A driverless truck finds its way with a laser scanner on top of a gantry, and the scanner must stand level. This part lies between the scanner and a fixed base, and is levelled together with the scanner.

All positions are from the scanner's vertical axis.
- Scanner: 0.8 kg, round foot of 92 diameter, four M5 threads 10 deep at (±22, ±22), lead from the middle of its foot, 6 thick.
- Base below: four M5 screws come up through it at (±43, ±43), with spacers and shims 10 mm high in all. They end 11 mm above the spacers.
- The gap under the part is reached only before it is put on.
- It shouldn't stand out past the scanner's 110 mm wide body.
- 200 a year, indoors.

The scanner and its plate go on as one unit: the scanner is screwed to the plate on the bench, and four screws from below then pull the plate down on its shims. So the outer four holes, at ±43, are tapped M5, and the inner four, at ±22, are 5.5 mm clearance holes for screws into the scanner's foot.

A thickness of 10 mm gives the M5 threads twice their diameter in aluminium, which matters when levelling means undoing them several times. It also keeps the plate flat under the foot. The weight is only 0.3 kg, at the top of a gantry.

The outline is 104 mm square with 6 mm corners, and leaves 9 mm from the outer holes' centres to the edge. Its sides lie just inside the scanner's body, but its corners stand about 5 mm out past the scanner's rounded ones, so that wish is missed there. A 16 mm hole in the middle passes the lead. It is laser cut from 6061-T6, tapped and powder coated.

The model, in CadQuery:

```python
"""Levelling plate."""

import cadquery as cq

LIDAR_PLATE = 104
LIDAR_PLATE_T = 10
LEVEL_SCREWS, LIDAR_SCREWS = [(x, y) for x in (-43, 43) for y in (-43, 43)], [(x, y) for x in (-22, 22) for y in (-22, 22)]


def lidar_plate(*patterns):
    plate = (
        cq.Workplane("XY")
        .rect(LIDAR_PLATE, LIDAR_PLATE)
        .extrude(LIDAR_PLATE_T)
        .edges("|Z")
        .fillet(6)
    )
    for d, points in ((16, [(0, 0)]), *patterns):
        holes = cq.Workplane("XY").pushPoints(points).circle(d / 2).extrude(LIDAR_PLATE_T)
        plate = plate.cut(holes)
    return plate


result = lidar_plate((5, LEVEL_SCREWS), (5.5, LIDAR_SCREWS))
```
